We need 80,000 caps a year for the track wheels of a pool robot, four on each. The cap keeps leaves and hair out of the wheel's hollow and off the clip on its axle. A dealer must get it off with a flat blade and put it back many times.

Take z outward from the inner face of the wheel's hub, on the axle's line. The rim ends at z 19.7. Its inside radius is 34.6, with a bead 0.5 high whose inner flank runs from z 15 to 15.5. The axle is 9.85 across and ends at z 19.4; its clip, 16 across, reaches z 14.5.

The cap turns with the wheel at 45 rpm. A fixed side cover, held by one screw, leaves a radius of 37.2 round the rear axle, at z 20.2 to 22.7; round the front axle it leaves 40.5 and ends at z 17.7. The track's outer edge runs at z 25.7. Chlorinated water, sand and sun.

Polypropylene suits a snap that is opened again and again, and moulding gives disc and fingers in one shot. The grade must be UV-stabilised, as plain polypropylene turns brittle in the sun.

The cap is 72 across, so it rests on the end of the rim and clears the side cover by 1.2. Its face is 1.8 thick and dished: the middle lies at z 19.7 and the edge 3.5 higher, still inside the track's edge. A 10.4 eye lets the axle's end show.

Four fingers, 7 wide and 1.35 thick, reach 0.4 behind the bead. Slots free them over 4.7 mm, so snapping in strains them by 1.5 × 1.35 × 0.4/4.7² = 3.7 %, which PP takes for a moment. Their return face slopes at 45°, so that a pull releases them. A notch 6 wide and 1.2 high in the edge takes the blade. On a front wheel the notch is first turned rearward, away from the track. On a rear wheel the side cover and the track leave the blade no room to lie under the edge, so the cover must come off first; it passes over the cap, and the notch is then turned forward. The face also carries 44 low, swirling ribs.

The model, in CadQuery:

```python
"""Wheel cap."""

import math
import cadquery as cq

DRAFT = 1
HUB_X = 175.3
WHEEL_W = 19.7
WHEEL_INNER_R = 34.6
CAP_R, CAP_X, CAP_DISH, CAP_EYE = 36, 195, 3.5, 10.4  # CAP_X and HUB_X count from the robot's middle, so the cap's middle lies at z = CAP_X - HUB_X; the axle's end shows in its eye
CAP_RIBS, CAP_RIB_R, CAP_SWIRL = 44, (17, 34.5), 13
CAP_FINGERS, CAP_FINGER_W, CAP_CATCH, CAP_NOTCH = 4, 7, 15, (6, 1.2)


def lean(height, angle=DRAFT):
    return abs(height) * math.tan(math.radians(angle))


def block(half, width, root, tip, x=0, draft=DRAFT):
    """A rib, pad or pocket along z: these sizes at its tip, larger toward its root."""
    g = lean(tip - root, draft)
    return (
        cq.Workplane("XY", origin=(x, 0, tip))
        .rect(2 * half, width)
        .workplane(offset=root - tip)
        .rect(2 * (half + g), width + 2 * g)
        .loft(ruled=True)
    )


def around(shape, count):
    """Copies of a shape, evenly turned about z."""
    return cq.Workplane("XY").polarArray(0, 0, 360, count).eachpoint(shape)


def dish(r):
    """The height of the cap's hollow face."""
    return CAP_X - HUB_X + CAP_DISH * ((r - CAP_EYE / 2) / (CAP_R - 1 - CAP_EYE / 2)) ** 2


eye, r, t = CAP_EYE / 2, WHEEL_INNER_R, 1.8
rim, root = dish(CAP_R - 1), dish(r - 2) - t
cap = (
    cq.Workplane("XZ")
    .moveTo(eye, dish(eye))
    .threePointArc((CAP_R / 2, dish(CAP_R / 2)), (CAP_R - 1, rim))
    .radiusArc((CAP_R, rim - 1), 1.05)
    .lineTo(CAP_R, WHEEL_W)
    .lineTo(r - 0.6, WHEEL_W)
    .lineTo(r - 0.65, WHEEL_W - 2.5)
    .lineTo(r - 1.9, WHEEL_W - 2.5)
    .lineTo(r - 2, root)
    .threePointArc((CAP_R / 2, dish(CAP_R / 2) - t), (eye, dish(eye) - t))
    .close()
    .revolve(360, (0, 0, 0), (0, 1, 0))
)

# four fingers snap behind the wheel's bead, with a 45 degree return; a blade in the notch prises it off
finger = (
    cq.Workplane("XZ")
    .polyline([(r - 1.95, root + 0.5), (r - 1.85, CAP_CATCH - 2.8), (r - 0.9, CAP_CATCH - 2.8), (r - 0.1, CAP_CATCH - 0.6), (r - 0.1, CAP_CATCH), (r - 0.62, CAP_CATCH + 0.52), (r - 0.6, root + 0.5)])
    .close()
    .revolve(360, (0, 0, 0), (0, 1, 0))
    .intersect(block(5, CAP_FINGER_W, rim, CAP_CATCH - 3, r))
)
gap = block(2.3, CAP_FINGER_W + 2 * 1.2, CAP_CATCH, WHEEL_W, r - 1)
cap = cap.cut(around(gap, CAP_FINGERS)).union(around(finger, CAP_FINGERS))
width, height = CAP_NOTCH
notch = block(1.5, width, WHEEL_W - 0.5, WHEEL_W + height, r + 1)
cap = cap.cut(notch.rotate((0, 0, 0), (0, 0, 1), 180 / CAP_FINGERS))

# round ribs swirl out toward the rim
rings = []
for share in (0, 1 / 3, 2 / 3, 1):
    x = CAP_RIB_R[0] + share * (CAP_RIB_R[1] - CAP_RIB_R[0])
    z, half, high = dish(x), 0.058 * x, 0.15 + 0.3 * share
    ring = (
        cq.Workplane("YZ", origin=(x, 0, 0))
        .moveTo(-half, z - 0.3)
        .threePointArc((0, z + high), (half, z - 0.3))
        .close()
        .rotate((0, 0, 0), (0, 0, 1), CAP_SWIRL * share ** 2)
    )
    rings.append(ring.val())
cap = cap.union(around(cq.Solid.makeLoft(rings), CAP_RIBS))

result = cap
```
